Two short levers stand on the main hub of a mobile X-ray unit's arm, and one drawing should do for both, 400 pieces a year. The hub is 44 mm in diameter and 46 mm long, and each lever's eye lies 75 mm from its axis. The first lever works in a clevis with a 10 mm slot, on a 10 mm pin in a bush of 12 mm outside diameter, and draws a balance rod with up to 3.8 kN, of which at most 3.25 kN acts square to the lever. The second receives a 12 mm latch pin under 1.05 kN; it has 11 mm of room between the clevis pin's head and the hub's end.

The clevis slot sets the thickness. Plate of 9.53 mm runs in 10 mm with a little play, and it also fits the 11 mm beside the clevis. Since bush and latch pin both need a 12 mm eye, the two levers can be identical.

They are laser-cut from S235 and welded to the hub, whose round is cut into the plate's root. The eye is reamed after welding.

The plate tapers with the bending moment. Where it meets the hub, 22 mm from the axis, it is about 37 mm high and carries 3.25 kN x 53 mm = 172 N m, or some 80 MPa. At the eye it ends in a 12 mm radius. That leaves 6 mm of steel round the hole, and 3.8 kN over both sides makes 33 MPa.

The model, in CadQuery:

```python
"""Lever."""

import cadquery as cq

PL10 = 9.53
HUB_D = 44
LEVER_R = 75
LEVER_EYE = 12

lever = (
    cq.Workplane("XY")
    .moveTo(0, -21)
    .lineTo(LEVER_R, -12)
    .threePointArc((LEVER_R + 12, 0), (LEVER_R, 12))
    .lineTo(0, 21)
    .close()
    .extrude(PL10 / 2, both=True)
    .faces(">Z")
    .workplane(origin=(0, 0, 0))
    .hole(HUB_D)
    .faces(">Z")
    .workplane(origin=(LEVER_R, 0, 0))
    .hole(LEVER_EYE)
)

result = lever
```
